- Rotor shaft of a 2 kW servo motor: 28.6 N m peak, 3,000 r/min. 20,000 a year.
- Datum: the motor's flange face; "behind" is into the motor.
- Output end: plain, 35 mm (+0.010/0), to 79 mm in front, the last 75 mm usable.
- Lip seal for 40 mm: from 3 mm in front to 5 mm behind.
- Front bearing, 40 mm bore: 8 to 26 mm behind. It locates the shaft both ways.
- Rotor core with a balance ring at each end, 42 mm bore: 33 to 77 mm behind. The core has a 5 mm key and goes on from the rear.
- Rear bearing, 25 mm bore: 78.5 to 95.5 mm behind.
- Encoder coupling hub, 8 mm bore with a flat 3.5 mm from the axis: 95.5 to 99.5 mm behind.
- Loads: 2,058 N radial at 39.5 mm in front; 980 N axial.

Every seat is given, so the work lies in the steps between them. The shaft is turned from C45 bar in two chuckings and ground between centres, with a 60 degree centre hole in each end, so that all seats share one axis.

A 48 mm collar separates core and front bearing and stops both. The bearing's other side is held by a snap ring in a 37.5 mm groove. That is the most stressed section: 2,058 N × 47.5 mm gives 19 MPa nominal, low for C45. Its shoulder takes 980 N on 150 mm².

The seal land is 39.96 mm, so the bearing slides over it without scraping. It is hardened against the lip. A 1 mm radius leads down to the 35 mm end.

The keyway is 5 mm wide and open at the rear, where the laminations come on. Reliefs 1.3 mm wide and 0.3 mm deep let the grinding wheel run out at the bearing and core shoulders.

The model, in build123d:

```python
"""Shaft."""

from math import radians, tan
from build123d import *

LENGTH = 138.5  # flange face to the back of the encoder
FLANGE_T = 18
PILOT_H = 3
FRAME_L = 75.5
SHAFT_D, SHAFT_L, SHAFT_CHAMFER = 35, 79, 1.5
FRONT_CENTRE, REAR_CENTRE = (8, 3, 8), (4, 1.6, 4)  # 60 degree centre holes: mouth, pilot, depth of the pilot
SEAL = (40, 60, 8)
DRAFT = 1.5
LEAD_IN = 0.5
FRONT_BEARING, REAR_BEARING, ENCODER_BEARING = (40, 80, 18), (25, 62, 17), (8, 16, 5)  # 6208, 6305, 688
FRONT_SEAT = 8
RING_GROOVE_D = 37.5
RING_GROOVE_W = 1.85
REAR_SEAT = 4
SPRING_H = 2
SHEET = 0.5
LAYERS = 80
STACK_Z = 63.5
CORE_SEAT_D = 42
COLLAR_D = 48
REAR_SHOULDER_D = 33
KEY_W, KEY_DEPTH = 5, 2.5
BALANCE_T = 2
BEARING_GRIP = 0.01
SMALL_GRIP = 0.005
RING_GRIP = 0.08
LAND_UNDER = 0.04
UNDERCUT = (1.3, 0.3)  # grinding reliefs
STUB_D, STUB_FLAT = ENCODER_BEARING[0] + SMALL_GRIP, 3.5  # the coupling hub's seat, and its flat's distance from the axis
HUB_T = 3
HUB_BOSS = (11.5, 1)
FRAME_TOP = LENGTH - FLANGE_T
FRAME_Z = FRAME_TOP - FRAME_L
STACK = LAYERS * SHEET
STACK_TOP = STACK_Z + STACK
FRONT_BEARING_Z = LENGTH - FRONT_SEAT - FRONT_BEARING[2]
REAR_BEARING_Z = FRAME_Z - REAR_SEAT + SPRING_H
HUB_L = HUB_T + HUB_BOSS[1]


def lean(depth, angle=DRAFT):
    return depth * tan(radians(angle))


def half_section(points, rounds=None):
    """A face in the XZ plane through (radius, height) points; rounds: {index of a corner: radius}."""
    with BuildSketch(Plane.XZ) as sketch:
        with BuildLine():
            Polyline(*points, close=True)
        make_face()
        for k, r in (rounds or {}).items():
            fillet(sketch.vertices().sort_by_distance((*points[k], 0))[0], r)
    return sketch.sketch


STUB_END, REAR_JOURNAL_END = REAR_BEARING_Z - HUB_L - LENGTH, REAR_BEARING_Z - LENGTH
REAR_SHOULDER = REAR_JOURNAL_END + REAR_BEARING[2]
CORE_END, COLLAR = STACK_Z - BALANCE_T - LEAD_IN - LENGTH, (STACK_TOP + BALANCE_T - LENGTH, FRONT_BEARING_Z - LENGTH)
RING_GROOVE = (-FRONT_SEAT, RING_GROOVE_W - FRONT_SEAT)
LAND_D, FRONT_JOURNAL_D, REAR_JOURNAL_D = SEAL[0] - LAND_UNDER, FRONT_BEARING[0] + BEARING_GRIP, REAR_BEARING[0] + BEARING_GRIP
CORE_JOURNAL_D, ROOT_R = CORE_SEAT_D + RING_GRIP, 1
UNDERCUTS = [(REAR_JOURNAL_D, REAR_SHOULDER - UNDERCUT[0]), (CORE_JOURNAL_D, COLLAR[0] - UNDERCUT[0]), (FRONT_JOURNAL_D, COLLAR[1])]
KEYWAY_END = STACK_TOP - LENGTH


def shaft_rear(stock=0.0):
    """From the encoder end to the collar; stock stays on the faces that are ground."""
    stub, journal, core, c = STUB_D / 2 + stock, REAR_JOURNAL_D / 2 + stock, CORE_JOURNAL_D / 2 + stock, LEAD_IN
    return [(STUB_D / 2 - c, STUB_END), (stub, STUB_END + c + stock), (stub, REAR_JOURNAL_END), (REAR_JOURNAL_D / 2 - c, REAR_JOURNAL_END),
            (journal, REAR_JOURNAL_END + c + stock), (journal, REAR_SHOULDER), (REAR_SHOULDER_D / 2, REAR_SHOULDER), (REAR_SHOULDER_D / 2, CORE_END),
            (CORE_JOURNAL_D / 2 - c, CORE_END), (core, CORE_END + c + stock), (core, COLLAR[0]), (COLLAR_D / 2, COLLAR[0])]


def shaft_front(stock=0.0):
    """From the output end to the collar."""
    end, land, journal = SHAFT_D / 2 + stock, LAND_D / 2 + stock, FRONT_JOURNAL_D / 2 + stock
    return [(SHAFT_D / 2 - SHAFT_CHAMFER, SHAFT_L), (end, SHAFT_L - SHAFT_CHAMFER - stock), (end, PILOT_H), (LAND_D / 2 - LEAD_IN, PILOT_H),
            (land, PILOT_H - 2 * (LEAD_IN + stock)), (land, RING_GROOVE[1]), (journal, RING_GROOVE[0]), (journal, COLLAR[1]), (COLLAR_D / 2, COLLAR[1])]


def hub_flat(z):
    """What is milled off a stub, from z up, to drive a coupling hub."""
    with BuildPart() as cut:
        with Locations((STUB_FLAT, 0, z)):
            Box(2, STUB_D, HUB_L, align=(Align.MIN, Align.CENTER, Align.MIN))
    return cut.part


outline = [(0, STUB_END), *shaft_rear(), *shaft_front()[::-1], (0, SHAFT_L)]
with BuildPart() as shaft:
    revolve(half_section(outline, {outline.index((SHAFT_D / 2, PILOT_H)): ROOT_R}), Axis.Z)
    grooves = [(RING_GROOVE_D, *RING_GROOVE), *[(d - 2 * UNDERCUT[1], z, z + UNDERCUT[0]) for d, z in UNDERCUTS]]
    for d, z0, z1 in grooves:
        revolve(half_section([(d / 2, z0), (d / 2 + 2, z0), (d / 2 + 2, z1), (d / 2, z1)]), Axis.Z, mode=Mode.SUBTRACT)
    for z, way, (mouth, pilot, deep) in ((SHAFT_L, -1, FRONT_CENTRE), (STUB_END, 1, REAR_CENTRE)):
        centre = [(0, 0), (mouth / 2, 0), (pilot / 2, lean((mouth - pilot) / 2, 60)), (pilot / 2, deep), (0, deep + lean(pilot / 2, 31))]
        revolve(half_section([(r, z + way * depth) for r, depth in centre]), Axis.Z, mode=Mode.SUBTRACT)
    with BuildSketch(Plane.YZ.offset(CORE_SEAT_D / 2 - KEY_DEPTH)):  # keyway for the laminations
        SlotCenterPoint((0, (CORE_END + KEYWAY_END) / 2), (0, KEYWAY_END), KEY_W)
    extrude(amount=3 * KEY_DEPTH, mode=Mode.SUBTRACT)
    add(hub_flat(STUB_END), mode=Mode.SUBTRACT)

result = shaft.part
```
